A touchscreen sits in the front shell of a robot, its glass outside and its case inside. Hold it from behind, so that no screw shows. 300 a year, one each.

Datum: the shell's outer face at the screen's centre; depth runs inward.
- Shell: 3 mm plastic, with a window of 194 × 114 mm.
- Case: 192 × 112 mm, with its flat back 18 mm deep when the gasket is at 2 mm. It has M4 threads on a 75 × 75 mm square, 8 mm deep.
- Glass: 208 × 128 mm, on a 3 mm foam gasket that must be squeezed to between 2 and 2.5 mm. At 2 mm it pushes back with about 150 N.
- Leads leave the middle of the case's back, up to 45 mm from the centre.
- The screen weighs 0.52 kg. To replace it, its screws are undone from inside and it comes out forward.

The gasket has to be pulled, so the clip pushes on the shell's inner face and draws the case inward. It is a wide U: a web behind the case and a leg at each end. The legs stand on the shell 4 mm outside the window. They are 15 mm deep inside, exactly the distance from the shell to the case's back. The web therefore meets the case when the gasket reaches 2 mm, and the screws cannot crush it.

Stiffness sets the thickness. With 75 N on each leg, 4 mm aluminium bends about 0.4 mm, and the gasket settles near 2.3 mm. A 2 mm sheet would bend eight times as much, more than the squeeze itself.

It is laser cut 91 mm wide and bent twice to a 4 mm inside radius. Four 4.5 mm holes match the case. A 110 × 50 mm window lets the leads out.

The part in build123d (millimetres):

```python
"""Screen clip. The origin is the datum on the shell's outer face; z points outward, so depths are negative."""

from build123d import *

WALL = 3
SCREEN_CASE = (192, 112, 18)
SCREEN_WINDOW = (194, 114, 4)
VESA = 75
CLIP_T = 4
SHEET_T = 2
CLEAR = {3: 3.4, 4: 4.5, 5: 5.5, 6: 6.6}  # clearance holes by thread
SIDES, CORNERS, CUT = (1, -1), ((1, 1), (-1, 1), (-1, -1), (1, -1)), Mode.SUBTRACT
LOW = (Align.CENTER, Align.CENTER, Align.MIN)


def four(x, y, about=(0, 0)):
    return [(about[0] + sx * x, about[1] + sy * y) for sx, sy in CORNERS]


def discs(points, d, z0, z1, mode=Mode.ADD, frame=Location()):
    with Locations(*(frame * Pos(x, y, z0) for x, y in points)):
        Cylinder(d / 2, z1 - z0, align=LOW, mode=mode)


def holes(points, d, z0, z1, frame=Location()):
    discs(points, d, z0, z1, CUT, frame)


def slab(outline, z0, z1, mode=Mode.ADD, at=(0, 0), frame=Location()):
    """A rectangle (width, length, corner radius) from z0 to z1."""
    with BuildSketch() as sketch:
        RectangleRounded(*outline) if outline[2] else Rectangle(*outline[:2])
    extrude(frame * Pos(*at, z0) * sketch.sketch, amount=z1 - z0, mode=mode)


def bent(line, t=SHEET_T):
    """The section of a sheet whose middle follows the line, bent to an inside radius of one thickness."""
    points = [Vector(*p) for p in line]
    ways = [(b - a).normalized() for a, b in zip(points, points[1:])]
    normals = [Vector(-w.Y, w.X) for w in ways]
    mitres = [normals[0], *((m + n) / (1 + m.dot(n)) for m, n in zip(normals, normals[1:])), normals[-1]]
    left, right = ([p + m * side * t / 2 for p, m in zip(points, mitres)] for side in SIDES)
    with BuildSketch() as sketch:
        Polygon(*(tuple(p)[:2] for p in right + left[::-1]), align=None)
        for k in range(1, len(points) - 1):
            inner, outer = (left, right) if ways[k - 1].cross(ways[k]).Z > 0 else (right, left)
            fillet(sketch.vertices().sort_by_distance(inner[k])[0], t)
            fillet(sketch.vertices().sort_by_distance(outer[k])[0], 2 * t)
    return sketch.sketch


def mirrored(half):
    return [(-x, y) for x, y in half[::-1]] + half


SCREEN_CLIP_LINE = mirrored([(SCREEN_WINDOW[0] / 2 + 6, -SCREEN_CASE[2] - CLIP_T / 2), (SCREEN_WINDOW[0] / 2 + 6, -WALL)])

with BuildPart() as clip:
    extrude(Plane.XZ * bent(SCREEN_CLIP_LINE, CLIP_T), amount=VESA / 2 + 8, both=True)
    holes(four(VESA / 2, VESA / 2), CLEAR[4], -2 * SCREEN_CASE[2], -WALL)
    slab((110, 50, 8), -2 * SCREEN_CASE[2], -WALL, CUT)

result = clip.part
```
